Design the clip that holds a trunking hanger on a threaded rod, so that a fitter can set its height by hand.
- Rod: M8 × 1.25, 8 mm over the crests and about 6.5 mm at the root. Its axis runs upright, 7.3 mm in front of the flat web that the clip lies on.
- Web: flat over a width of 27.6 mm.
- Fixing: two web tabs, 10 mm tall, come forward between 7.1 and 9.8 mm either side of the centre line, then curl outward over the clip.
- Load: the web pulls down with 981 N; the rod stays still.
- Release: finger and thumb, 60 N at most, no tools. The rod must then slide freely.
- Indoors, with some condensation.
- Quantity: 30,000 a year.

Load should tighten the grip and a pinch should free it, so I use two sloping wings, each with a window for the rod. The strip is 0.7 mm spring steel, pierced and bent at 2.8 mm radius, four thicknesses, so that it does not crack. After bending it gets a zinc flake coating against the condensation; electroplating could make the hardened strip brittle.

At rest the wings stand 53° from the horizontal and an 11.7 mm window leaves a 6.5 mm passage. Pinched 11.5° flatter, it opens to 8.3 mm, and the rod slides. I estimate 45 N for this, to be tested.

Released, the window ends seat 7.5 pitches apart, because opposite grooves are half a pitch out of step. Load steepens the upper wing and wedges it harder; the lower wing keeps the rod in line.

The 26 mm wide back has two slots, 3.9 × 10.4 mm, for the tabs. Each wing ends in a 15.5 mm finger lip with rounded corners.

CAD program (build123d, mm):

```python
"""Rod clip. A leaf spring; the ends of its two windows bite into the rod's thread. Origin: middle of its back."""

from build123d import *

T, R = 1.5, 1.2  # default sheet thickness and inside bend radius; the clip always gives its own
TAB_ROOT = 9.8
CLIP_T, CLIP_R = 0.7, 2.8  # tempered strip bends at four thicknesses
CLIP_W, CLIP_BACK = 26, 18
WING_L, WING_END_W, WING_BEND, TAPER_FROM = 18.8, 24, 37, 5  # drawn free; the rod holds a wing 3 degrees further bent
WINDOW_W, WINDOW_L, WINDOW_R, WINDOW_AT = 9, 11.7, 2, 9.7
FINGER_L, FINGER_END_W = 15.5, 21
UPPER_FINGER, LOWER_FINGER = (43, 4), (33, 8)  # bend, corner radius
CLIP_SLOT_W, CLIP_SLOT_L = 3.9, 10.4
WING = [(CLIP_W / 2, 0), (CLIP_W / 2, TAPER_FROM), (WING_END_W / 2, WING_L)]


def both_sides(half):
    """The whole outline from its right half."""
    return [*half, *[(-x, *rest) for x, *rest in reversed(half)]]


def panel(plane, corners, t=T):
    """Adds a flat of sheet on the plane; a corner is (x, y) or (x, y, radius)."""
    with BuildSketch(plane, mode=Mode.PRIVATE) as flat:
        Polygon(*[corner[:2] for corner in corners], align=None)
        for x, y, radius in [corner for corner in corners if len(corner) == 3]:
            fillet(flat.vertices().sort_by_distance((x, y, 0))[0], radius)
    extrude(flat.sketch, t, dir=plane.z_dir)


def fold(plane, start, end, angle=90, r=R, t=T):
    """Adds a bend to the left of the line from start to end, and gives the plane in which the sheet runs on."""
    start, end = Vector(start), Vector(end)
    edge = plane.location * Plane((start + end) / 2, x_dir=end - start, z_dir=(0, 0, 1)).location
    with BuildSketch(Plane(edge * Pos(Z=t / 2) * Rot(X=90)), mode=Mode.PRIVATE) as section:
        Rectangle((end - start).length, t)
    centre = Plane(edge * Pos(Z=r + t))
    revolve(section.sketch.face(), Axis(centre.origin, centre.x_dir), angle)
    return Plane(centre.location * Rot(X=angle) * Pos(Z=-r - t))


with BuildPart() as clip:
    panel(Plane.XZ, both_sides([(CLIP_W / 2, -CLIP_BACK / 2), (CLIP_W / 2, CLIP_BACK / 2)]), CLIP_T)
    with BuildSketch(Plane.XZ):
        with GridLocations(2 * TAB_ROOT - CLIP_SLOT_W, 0, 2, 1):
            RectangleRounded(CLIP_SLOT_W, CLIP_SLOT_L, CLIP_T / 2)
    extrude(amount=CLIP_T, mode=Mode.SUBTRACT)
    for way, (bend, radius) in (1, UPPER_FINGER), (-1, LOWER_FINGER):
        x, z = way * CLIP_W / 2, way * CLIP_BACK / 2
        wing = fold(Plane.XZ, (-x, z), (x, z), WING_BEND, CLIP_R, CLIP_T)
        panel(wing, both_sides(WING), CLIP_T)
        with BuildSketch(wing):
            with Locations((0, WINDOW_AT)):
                RectangleRounded(WINDOW_W, WINDOW_L, WINDOW_R)
        extrude(amount=CLIP_T, mode=Mode.SUBTRACT)
        finger = fold(wing, (-WING_END_W / 2, WING_L), (WING_END_W / 2, WING_L), bend, CLIP_R, CLIP_T)
        panel(finger, both_sides([(WING_END_W / 2, 0), (FINGER_END_W / 2, FINGER_L, radius)]), CLIP_T)

result = clip.part
```
